- Closes the tail of a small robot's body, between a floor plate and a deck 100 mm above it, and props the deck's overhanging tail. 500 a year, indoors.
- Datum: floor plate's top, centre line, and the panel's rear face. The floor plate is 416 mm wide and ends 2 mm behind that face. It has M4 threads at ±50, 15 mm ahead.
- A 25 mm sleeve passes through on the centre line, 34 mm up.
- A bearing support, 60 mm wide and 60 high, stands on the floor plate from 3 to 19 mm ahead.
- Leads pass two grommets for 20 mm holes, at ±43, 34 mm up.
- Two buffer stops stand at the floor plate's end, centred at ±144. M5 screws reach them from below at ±135 and ±153, 13 mm ahead. Their arms, 30 mm wide, run back through the panel 32 to 42 mm up.
- A fan inside with a 57 mm opening draws its air through the panel.

The panel is a sheet with many openings and a foot, so it is laser cut from 1.9 mm 5052, which bends well and takes common 2 mm grommets. Both feet are bent in one stroke.

It is 99.5 mm high. That leaves 0.5 mm under the deck, so the deck closes freely but its tail can't sag further there. The feet reach 22 mm forward, under the buffer stops, whose screws clamp them as well. Between the feet a gap of 66 mm clears the 60 mm bearing support.

The sleeve has a 30 mm hole, 2.5 mm clear all round. The stops' arms pass windows of 32 x 12 mm, with 1 mm on each side.

Twelve upright slots of 5 x 56 mm let the air in. They open about 3,300 mm², against 2,550 in the fan's opening, so the panel doesn't choke it.

The part in CadQuery (millimetres):

```python
"""Rear panel. Closes the body ahead of the rocking axle, stiffens the floor plate's end and props the deck's tail."""

from math import cos, radians, tan
import cadquery as cq

TYRE_D = 180
AXLE_Z = TYRE_D / 2
ROCK = 8  # the rear axle rocks so many degrees each way
MEDIUM = 3.04
THIN = 1.9
BEND_R = {MEDIUM: 4, THIN: 2}
CLEAR = {3: 3.4, 4: 4.5, 5: 5.5, 6: 6.6}
SIDES = (1, -1)


def both(*points):
    """Each point on the left and on the right of the centre line."""
    return [(side * x, *rest) for x, *rest in points for side in SIDES]


FLOOR_Z = 56
PANEL_H = 99.5
GROMMET_HOLE = 20
REAR_PANEL_Y, REAR_PANEL_W, REAR_PANEL_FOOT, REAR_PANEL_GAP, REAR_PANEL_BORE = 516, 370, 22, 66, 30
REAR_PANEL_SCREWS = both((50, REAR_PANEL_Y - 15))
REAR_GROMMET_X = 43
REAR_VENTS, REAR_VENT = both(*[(72 + 10 * k, 54) for k in range(6)]), (5, 56)
ROCK_STOP, ROCK_STOP_WALL, ROCK_STOP_Y, ROCK_STOP_SCREWS = (30, 45, 40), 10, 503, both((9, 0))
ROCK_STOP_Z = FLOOR_Z + THIN
BUFFER_H = 15
BUFFER_SQUEEZE = 3
BUFFER_Z = ROCK_STOP_Z + ROCK_STOP[2] - ROCK_STOP_WALL
BUFFER_X = round((BUFFER_Z - BUFFER_H + BUFFER_SQUEEZE - AXLE_Z + (AXLE_Z - FLOOR_Z) / cos(radians(ROCK))) / tan(radians(ROCK)), 1)
ROCK_STOP_HOLES = both(*[(BUFFER_X + x, ROCK_STOP_Y) for x, _ in ROCK_STOP_SCREWS])

BEND_OUTER = BEND_R[THIN] + THIN

# the bent sheet: wall and foot
panel = (
    cq.Workplane("YZ")
    .moveTo(0, PANEL_H)
    .lineTo(0, BEND_OUTER)
    .tangentArcPoint((-BEND_OUTER, 0), relative=False)
    .lineTo(-REAR_PANEL_FOOT, 0)
    .lineTo(-REAR_PANEL_FOOT, THIN)
    .lineTo(-BEND_OUTER, THIN)
    .tangentArcPoint((-THIN, BEND_OUTER), relative=False)
    .lineTo(-THIN, PANEL_H)
    .close()
    .extrude(REAR_PANEL_W / 2, both=True)
)

# axle bore, grommets and vents in the wall
wall_holes = (
    cq.Workplane("XZ")
    .pushPoints([(0, AXLE_Z - FLOOR_Z)])
    .circle(REAR_PANEL_BORE / 2)
    .pushPoints(both((REAR_GROMMET_X, AXLE_Z - FLOOR_Z)))
    .circle(GROMMET_HOLE / 2)
    .pushPoints(REAR_VENTS)
    .slot2D(REAR_VENT[1], REAR_VENT[0], 90)
    .extrude(THIN)
)

# windows for the rock stops
window = cq.Sketch().rect(ROCK_STOP[0] + 2, ROCK_STOP_WALL + 2).vertices().fillet(1)
windows = (
    cq.Workplane("XZ")
    .pushPoints(both((BUFFER_X, BUFFER_Z + ROCK_STOP_WALL / 2 - FLOOR_Z)))
    .placeSketch(window)
    .extrude(THIN)
)

# gap and screw holes in the foot
foot_holes = (
    cq.Workplane("XY")
    .rect(REAR_PANEL_GAP, 2 * REAR_PANEL_FOOT)
    .pushPoints([(x, y - REAR_PANEL_Y) for x, y in REAR_PANEL_SCREWS])
    .circle(CLEAR[4] / 2)
    .pushPoints([(x, y - REAR_PANEL_Y) for x, y in ROCK_STOP_HOLES])
    .circle(CLEAR[5] / 2)
    .extrude(2 * THIN + BEND_R[THIN])
)

result = panel.cut(wall_holes).cut(windows).cut(foot_holes)
```
